This is the middle piece of a robot's ankle: the shin pitches on it and the foot rolls on it. Datum: middle of the pitch axis (y); x forward, z up, in mm.

- The shin's fork is 21 wide inside. A pitch pin, 12.04 across in the middle, runs in its bearings.
- The fork's crown is 17 above the axis and reaches 14 ahead and behind. The ankle pitches from 50° toes-up to 20° toes-down.
- The roll axis lies 12 below. Its two bearings, 10 × 22 × 6, have their inner faces at x = 33 and x = −40, and their inner rings are 13.9 across.
- The foot rolls ±25°. Its base lies 12.5 below the roll axis.
- Load: 1.7 kN down through the pitch axis, from weight and rods at their peak, and up to 0.9 kN along the roll axis.
- 400 a year.

With the two crossed axes only 12 mm apart, two through pins would leave just 1 mm of metal between them. The pitch pin passes right through, and the roll axis gets two short steel pins, 10 × 20 mm, pressed 14 mm into the ends. The body between them is milled from 7075.

It is 18 mm wide, 1.5 mm clear of the fork on each side. The arms run from z = −20 to −4. Their lower corners are 12.04 mm from the roll axis, so they just pass the foot's base at 12.5 mm. Their tops stay about 4 mm clear of the fork's crown with the toes fully up. Only the middle rises, to z = 10, round the 12 mm pitch bore.

The bearings are 79 mm apart, so 1.7 kN bends the middle with 1,700 × 36 × 43 / 79 = 33 N m. The 14 mm of metal under the bore alone then sees 57 MPa.

A 14 mm boss, 1 mm high, at each end touches only the bearing's inner ring.

CAD program (OpenSCAD, mm):

```openscad
// Ankle cross. Its origin is on the pitch axis; the roll journals are pins pressed into its ends.

$fn = 96;

CROSS_DROP = 12;
PRESS = 0.02;  // undersize of the roll pins' bores
LEAD = 0.4;  // lead-in chamfers
ANKLE_BEARING = [10, 22, 6];
TOE_BLOCK_X = [33, 43];
HEEL_BLOCK_X = [-52, -40];

back = HEEL_BLOCK_X[1];
front = TOE_BLOCK_X[0];
eps = 0.01;

// Points of a quarter arc about c, starting at angle a and turning by +90 or -90.
function quarter(c, r, a, turn = 90) =
    let (n = $fn / 4)
    [for (k = [0 : n]) c + r * [cos(a + turn * k / n), sin(a + turn * k / n)]];

// The cross seen from the side, drawn in x, z.
module outline() {
    polygon(concat(
        [[back + 1, -20], [front - 1, -20], [front - 1, -4]],
        quarter([14, 0], 4, 270, -90),
        quarter([0.1, 0.1], 9.9, 0),
        quarter([-0.1, 0.1], 9.9, 90),
        quarter([-14, 0], 4, 0, -90),
        [[back + 1, -4]]
    ));
}

// Seats with a lead-in, going down from z = 0.
module bore(d, depth, lead = LEAD) {
    rotate_extrude()
        polygon([
            [0, eps], [d / 2 + lead, eps], [d / 2 + lead, 0],
            [d / 2, -lead], [d / 2, -depth], [0, -depth]
        ]);
}

difference() {
    union() {
        rotate([90, 0, 0])
            linear_extrude(18, center = true)
                outline();

        // end faces for the roll bearings
        translate([back, 0, -CROSS_DROP])
            rotate([0, 90, 0])
                cylinder(d = 14, h = front - back);
    }

    // roll pins
    translate([front, 0, -CROSS_DROP])
        rotate([0, 90, 0])
            bore(ANKLE_BEARING[0] - PRESS, 14);
    translate([back, 0, -CROSS_DROP])
        rotate([0, -90, 0])
            bore(ANKLE_BEARING[0] - PRESS, 14);

    // pitch axis
    translate([0, 9, 0])
        rotate([-90, 0, 0])
            bore(12, 18 + eps);
}
```
